- A heart-shaped button on a toy's belly. It plays a song and glows from a lamp on the circuit board behind it.
- Datum: the board's front face, at the button's centre.
- Belly skin: 11.3 mm in front of the board, leaning back about 13° and falling away about 5° to the right, seen from the front. Its opening will follow the button's outline with 0.25 mm of play all round, with a collar that guides to 3.5 mm behind the skin.
- Contact pad: soft dome at the centre, top 3.7 mm above the board. It closes after 0.3 mm.
- The board has free space for a stop 6.6 mm to the right, seen from the front, and 2.5 mm up from the centre.
- Travel: 1 mm.
- Loads: a 50 N poke; a 90 N pull must not get it out.
- Children from twelve months, saliva, indoor use.
- 100,000 a year.

Because the button glows, I use translucent PC, moulded as a hollow cap. The face is 1.5 mm thick and the sides 1.3 mm, so the lamp lights it fairly evenly and the face doesn't sink, except faintly over the two stops. The heart is about 16 mm wide and 14 mm high. It stands 1.2 mm out of the belly, enough to feel, with its edge rounded by 1.1 mm.

A flange 1.4 mm wide and 1.2 mm thick runs all round behind the collar. The button goes in from behind, and a pull only seats the flange harder.

Three posts reach back from the face. A 3.2 mm one rests on the pad. Two of 1.7 mm, 5.2 mm to the left and right of the centre and level with it, end 1 mm short of the board and stop the stroke there, well after the pad has closed. They stand in line with the pad, so it is never pressed further than that 1 mm, wherever the button is poked. A single stop in the board's free space doesn't spare the contact: it stands 7.1 mm off the centre, so a poke in the middle leans the cap about it, and the pad takes the 50 N. The collar doesn't prevent that: the cap is 16 mm wide and guided over 3.5 mm at most, so its diagonal of √(16² + 3.5²) = 16.4 mm still turns in the 16.5 mm opening. I ask the board's designer to keep a round of 2.5 mm clear of parts and solder under each of the two stops.

If one stop took all 50 N, it would see 50 / 2.27 = 22 MPa, about a third of what PC yields at. The stops run partly into the slanting side walls, so they are round: the corner of a square one would leave a slit of 0.1 mm or less there, too thin for the mould's steel. All three posts end square to the board, although the face leans with the belly.

Where they meet the 1.5 mm face, the posts are 3.3 and 1.9 mm thick. Over a solid 3.3 mm the face would sink, so the middle post is cored from its free end up to the face with a 1.8 mm hole, which leaves a wall of about 0.85 mm there. Over the stops a faint mark will stay.

CAD program (CadQuery, mm):

```python
"""Heart key, drawn in its place in the toy: x to the right seen from the front, y to the back, z up from the floor.
The datum, on the board's front face at the key's centre, is (9.5, -14, 69.5)."""

import math
import cadquery as cq

RIB = 1.5  # the heart's face
DRAFT = 0.6  # degrees, on walls, ribs and bosses
SLOPE = math.tan(math.radians(DRAFT))
MID = 14  # parting plane of the toy's body
BASE_Z = 7.5  # underside above the floor
TORSO = [(BASE_Z, -37, 37, -23.4, 50.5, 2.35, 3.2), (8.8, -37.8, 37.8, -23.5, 54, 2.35, 2.95), (11, -39.2, 39.2, -23.7, 57, 2.35, 2.7), (16, -42.2, 42.2, -24.1, 61, 2.35, 2.45),
         (24, -46, 46, -24.8, 64.1, 2.4, 2.35), (36, -48.8, 48.8, -26.4, 65.2, 2.45, 2.3), (48, -49.6, 49.6, -27.4, 65.5, 2.45, 2.3),
         (60, -48.8, 48.8, -27.2, 64, 2.45, 2.3), (72, -46.3, 46.3, -25, 60.7, 2.45, 2.35), (82, -42, 42, -21.3, 55.7, 2.45, 2.4),
         (89, -35.5, 35.5, -16, 48.7, 2.4, 2.4), (93.8, -24, 24, -7, 37.5, 2.2, 2.2), (96, -8, 8, 7, 22, 2, 2)]
HEART = (9.5, 69.5)
KEY_WALL, KEY_GUIDE, KEY_TAB, KEY_TRAVEL = 1.3, 3.5, 1.2, 1
BOARD_Y = -14
PAD_H = 3.7


def laid(rows, count=24):
    """Rows at even steps, on curves through the given ones."""
    steps = [math.hypot(b[0] - a[0], max(abs(v - u) for u, v in zip(a[1:5], b[1:5]))) for a, b in zip(rows, rows[1:])]
    rates = [[(v - u) / h for u, v in zip(a, b)] for a, b, h in zip(rows, rows[1:], steps)]
    inner = [[(p * k + q * h) / (h + k) for p, q in zip(a, b)] for a, b, h, k in zip(rates, rates[1:], steps, steps[1:])]
    slopes = [[1.5 * p - 0.5 * q for p, q in zip(rates[0], inner[0])], *inner, [1.5 * p - 0.5 * q for p, q in zip(rates[-1], inner[-1])]]
    marks, out = [sum(steps[:i]) for i in range(len(steps) + 1)], []
    for i in range(count):
        s = i * marks[-1] / (count - 1)
        k = min(sum(mark <= s for mark in marks), len(steps)) - 1
        t, h = (s - marks[k]) / steps[k], steps[k]
        ends = list(zip(rows[k], rows[k + 1], slopes[k], slopes[k + 1]))
        r = [(1 + 2 * t) * (1 - t) ** 2 * a + t * (1 - t) ** 2 * h * p + t * t * (3 - 2 * t) * b + t * t * (t - 1) * h * q for a, b, p, q in ends]
        d = [6 * t * (1 - t) * (b - a) / h + (1 - t) * (1 - 3 * t) * p + t * (3 * t - 2) * q for a, b, p, q in ends]
        mean = sum(way * d[j] / max(d[0], 0.02) for j, way in zip((1, 2, 3, 4), (-1, 1, -1, 1))) / 4
        out.append((*r, min(math.hypot(1, mean), 3)))
    return out


def skin_y(rows, mid, x, z):
    """Where the front of an upright body lies at x and z."""
    fine = laid(rows, 96)
    k = sum(row[0] <= z for row in fine)
    t = (z - fine[k - 1][0]) / (fine[k][0] - fine[k - 1][0])
    _, x0, x1, front, _, power, _, steep = (a + t * (b - a) for a, b in zip(fine[k - 1], fine[k]))
    deep, r = front - mid, 1
    for _ in range(4):
        r = max(1 - (abs(x - (x0 + x1) / 2) / ((x1 - x0) / 2 - 1.6 * SLOPE * steep * abs(deep) * r)) ** power, 0) ** (1 / power)
    return mid + deep * r


def pin_y(x, z, y0, y1, d, grow=1):
    """A round toward the front, d across at y0, that widens (1) or narrows (-1) by the draft."""
    long = y0 - y1
    return cq.Workplane(obj=cq.Solid.makeCone(d / 2, d / 2 + grow * SLOPE * long, long, cq.Vector(x, y0, z), cq.Vector(0, -1, 0)))


KEY_ROOT = BOARD_Y + 4  # the keys' outlines hold here, and narrow toward the front


def key_outline(y, grow=0.0):
    """Seen from the front; grow widens it all round."""
    k = math.sqrt(0.5)
    lobe_r, tip_r = 4.7 + grow, 2 + grow
    lobe_x = 2.2 + 1.6 * k
    lobe_z = lobe_x - 0.8
    tip_z = -0.8 - 2.7 / k  # centre of the round at the bottom
    side, low, high = lobe_x + lobe_r * k, lobe_z - lobe_r * k, lobe_z + lobe_r * k
    top_x = lobe_x - lobe_r * k

    outline = cq.Workplane("XZ", origin=(HEART[0], y, HEART[1]))
    if top_x > 0:  # short flats meet in the notch
        outline = outline.moveTo(0, -0.8 + lobe_r / k).lineTo(top_x, high)
        left_end = (-top_x, high)
    else:  # the lobes themselves meet there
        left_end = (0, lobe_z + math.sqrt(lobe_r**2 - lobe_x**2))
        outline = outline.moveTo(*left_end)
    return (
        outline.threePointArc((side, high), (side, low))
        .lineTo(tip_r * k, tip_z - tip_r * k)
        .threePointArc((0, tip_z - tip_r), (-tip_r * k, tip_z - tip_r * k))
        .lineTo(-side, low)
        .threePointArc((-side, high), left_end)
        .close()
        .val()
    )


def belly(dx, dz):
    return skin_y(TORSO, MID, HEART[0] + dx, HEART[1] + dz)


def key_plane(behind):
    """Parallel to the belly at the key, and so far behind it."""
    normal = ((belly(4, 0) - belly(-4, 0)) / 8, -1, (belly(0, 4) - belly(0, -4)) / 8)
    return cq.Plane((HEART[0], belly(0, 0) + behind, HEART[1]), None, normal)


def beyond(behind):
    """All that lies behind the key plane."""
    return cq.Workplane(key_plane(behind)).rect(100, 100).extrude(-60)


def key_block(front, back=None, grow=0.0):
    """The key's outline between two planes parallel to the belly."""
    wires = [key_outline(KEY_ROOT - out, grow - SLOPE * out) for out in (0, 30)]
    block = cq.Workplane(obj=cq.Solid.makeLoft(wires)).intersect(beyond(front))
    return block if back is None else block.cut(beyond(back))


(x, z), proud = HEART, 1.2  # middle, how far it stands out

cap = key_block(-proud, KEY_GUIDE + KEY_TAB).faces("<Y").edges().fillet(1.1)
cap = cap.union(key_block(KEY_GUIDE, KEY_GUIDE + KEY_TAB, 1.4))
cap = cap.cut(key_block(RIB - proud, grow=-KEY_WALL))

# two round stops in line with the pad, so that no poke presses it further than the stroke
posts = [pin_y(x, z, BOARD_Y - PAD_H, -40, 3.2), *[pin_y(x + u, z, BOARD_Y - KEY_TRAVEL, -40, 1.7) for u in (5.2, -5.2)]]  # the first presses the pad, and the rest stop on the board
for post in posts:
    cap = cap.union(post.intersect(beyond(1.2 - proud)))

# cores the middle post up to the face, which would sink over a solid one
cap = cap.cut(pin_y(x, z, BOARD_Y - PAD_H, -40, 1.8, -1).intersect(beyond(RIB - proud)))

result = cap
```
